When a warehouse robot is lifted, or a drive wheel drops into a hollow, the wheel's sliding carriage must come to rest softly at the lower end of its travel. The carriage runs on upright shafts of 16 mm diameter that stand on a steel plate; at normal ride the lower end of its bush, a ring 28 mm outside and 16 mm inside, is 18 mm above that plate, and it may go down 15 mm. Spring and weight then press with about 105 N on each shaft, with more for an instant when the wheel falls. The stop must stay in place without attention for the robot's life, on indoor floors. 1,600 pieces are needed a year.

The gap of 18 mm and the travel of 15 mm leave 3 mm for the stop. In that height it has to soften a metal end landing on a metal plate, so I choose a polyurethane ring, cut from tube.

The ring is 28 mm outside, the same as the bush, so the whole end face lands on it. The contact area is about 414 mm², and 105 N gives 0.25 MPa, which polyurethane bears without taking a lasting set.

The bore is 15.6 mm, about 0.4 mm tight on the shaft. The ring is pushed onto the shaft's foot and grips there, with no glue or screw. Tube stock of this size needs only a straight cut, so there is no tool to pay for. At 3 mm the ring damps a gentle landing; it is too short to absorb a drop from height.

The part in build123d (millimetres):

```python
"""Rebound stop."""

from build123d import *

BASE_Z, BASE_T = 24, 6
BASE_TOP = BASE_Z + BASE_T
DROOP = 15
EAR_TOP = 80
BUSH_L = 70
BUSH_FLANGE_T = 6
BUSH_SLEEVE = (BUSH_L - BUSH_FLANGE_T) / 2
BUFFER_D, BUFFER_BORE = 28, 15.6
REBOUND_L = EAR_TOP - BUSH_SLEEVE - DROOP - BASE_TOP
LOW = (Align.CENTER, Align.CENTER, Align.MIN)
d = BUFFER_D
bore = BUFFER_BORE
length = REBOUND_L

with BuildPart() as part:
    Cylinder(d / 2, length, align=LOW)
    Cylinder(bore / 2, length, align=LOW, mode=Mode.SUBTRACT)

result = part.part
```
